We need the end plate of a vacuum body that carries the high-voltage feedthrough. The datum is the feedthrough's axis. The body's shell is 2 mm stainless sheet, shaped like an inverted T. It is 60 mm wide from 22.5 mm below the axis to 23.5 mm above, then 37 mm wide up to 117.5 mm. Its folds have 4 mm outside radii, and 2 mm in the inner corners.

The plate covers the shell's end and is welded round its rim. A magnet assembly is lowered over the narrow part with 1.5 mm clearance a side, so nothing may stand out there. The feedthrough's adaptor is 19 mm across, with a 22 mm collar that stops outside; it is welded from inside. An earth stud with a 9 mm pad is spot welded 45 mm above the axis. Load: 1 bar, with bakes at 400 °C. 300 a year.

The plate follows the shell's outline, so its rim lies on the 2 mm ends of the walls and melts into them. Above the shoulder the finished rim stays within the 37 mm width and leaves the magnet its clearance. Below it, the weld bead may stand 0.7 mm proud at the sides and underneath.

It is 2 mm 304L, like the shell, for an even weld. Taken as a strip across the 56 mm inside the wide part, it sees 0.75 × 0.1 × 56² / 2² = 59 MPa. Even doubled at the port's edge, that stays below the cold yield of 170 MPa. At 400 °C, where 304L yields at about 100 MPa, that edge needs a test.

The port is 19.2 mm: the adaptor slides through, and the collar cannot. The earth stud needs only a flat face, so there is no second hole to seal. One laser-cut blank does it all.

The part in CadQuery (millimetres):

```python
"""Far wall, lying flat: heights from the feedthrough's axis run along Y.

The rim is drawn as the weld leaves it; the laser cuts the blank's edges square.
"""

import cadquery as cq

WALL = 2
POCKET_W, CHANNEL_W = 37, 60
FLOOR_Z, SHOULDER_Z, ROOF_Z = -22.5, 23.5, 117.5
BEAD, BEAD_R = 0.7, 0.7  # the end walls' rims melt into beads, which stand proud only below the magnets
ADAPTOR_D = 19
PORT_D = ADAPTOR_D + 0.2
port = PORT_D
melted = True

base = cq.Workplane("XY", origin=(0, FLOOR_Z - BEAD, 0))
wall = base.box(POCKET_W, ROOF_Z - FLOOR_Z + BEAD, WALL, centered=(True, False, False)).union(
    base.box(CHANNEL_W + 2 * BEAD, SHOULDER_Z - FLOOR_Z + BEAD, WALL, centered=(True, False, False))
)
for width, z, radius in ((POCKET_W, ROOF_Z, 2 * WALL), (CHANNEL_W, SHOULDER_Z, 2 * WALL),
                         (POCKET_W, SHOULDER_Z, WALL), (CHANNEL_W, FLOOR_Z, WALL)):
    for s in (-1, 1):
        corner = cq.selectors.NearestToPointSelector((s * width / 2, z, WALL / 2))
        wall = wall.edges("|Z").edges(corner).fillet(radius)
if melted:
    wall = wall.faces("|Z").edges().fillet(BEAD_R)
wall = wall.cut(cq.Workplane("XY").circle(port / 2).extrude(WALL))

result = wall
```
